A sliding block pushes one end of a track's idler axle forward, under a spring. Datum: the axle's centre line, at the block's face toward the wall.

1. Axle: 8 mm. It enters 5.1 mm from the wall side and ends in an M5 button screw, whose head is 9.5 mm across and 2.75 high. The axle must not pull out.
2. An M6 guide screw crosses the axle's line at right angles, 11.8 mm from the datum face. It is fixed to the hull, and the block slides 13 mm along it.
3. A coil spring, 12 mm outside, surrounds the guide screw and ends 9 mm behind the axle's centre. It presses with 33 N, and 39 N at most.
4. The block slides along a metal wall 0.2 mm away, in dust, without grease.
5. It may stand at most 24 mm off the wall.
6. 800 a year.

It slides dry on metal with less than 40 N on it, so I choose acetal, turned from rod: 26 mm across and 20 mm high.

An 8.1 mm bore takes the axle through a floor 5 mm thick. Above it a 10 mm recess lets the screw's head down onto the axle's end, where it traps the floor with 0.1 mm of play. The top of the head is then 7.85 mm from the wall side. The guide screw's underside passes at 8.8 mm, so the two cross with about 1 mm between them. That is why the recess goes so deep.

A 6.6 mm cross bore runs on the guide screw. One side of the block is milled flat, 9 mm from the axle's centre, as the spring's seat. The flat is 18.8 mm wide, enough for the 12 mm spring.

CAD program (OpenSCAD, mm):

```openscad
// Tension block.

$fn = 96;

SLEEVE_BORE = 8.1;
IDLER_PLAY = 0.2;
WHEEL_EDGE = 1;
TENSION_OUT = 12;  // the guide screw's axis from the wall
SHOE_D = 26;
SHOE_H = 20;
SHOE_FLAT = 9;
SHOE_SINK = 10;
SHOE_FLOOR = 5;
CLEARANCE = 6.6;  // M6
eps = 0.01;

SHOE = [[SHOE_D / 2, 0], [SHOE_D / 2, SHOE_H - WHEEL_EDGE], [SHOE_D / 2 - WHEEL_EDGE, SHOE_H]];

// A turned shaft, from the (radius, z) points of its outline.
module shaft(outline) {
    length = outline[len(outline) - 1][1];
    rotate_extrude()
        polygon(concat([[0, 0]], outline, [[0, length]]));
}

difference() {
    shaft(SHOE);

    // the axle's end passes through, and takes the screw's head
    translate([0, 0, -eps])
        cylinder(d = SLEEVE_BORE, h = SHOE_H + 2 * eps);
    translate([0, 0, SHOE_FLOOR])
        cylinder(d = SHOE_SINK, h = SHOE_H - SHOE_FLOOR + eps);

    // the spring's seat
    translate([SHOE_FLAT, -SHOE_D / 2 - eps, -eps])
        cube([SHOE_D, SHOE_D + 2 * eps, SHOE_H + 2 * eps]);

    // slides on the tension screw
    translate([0, 0, TENSION_OUT - IDLER_PLAY])
        rotate([0, 90, 0])
            cylinder(d = CLEARANCE, h = 2 * SHOE_D, center = true);
}
```
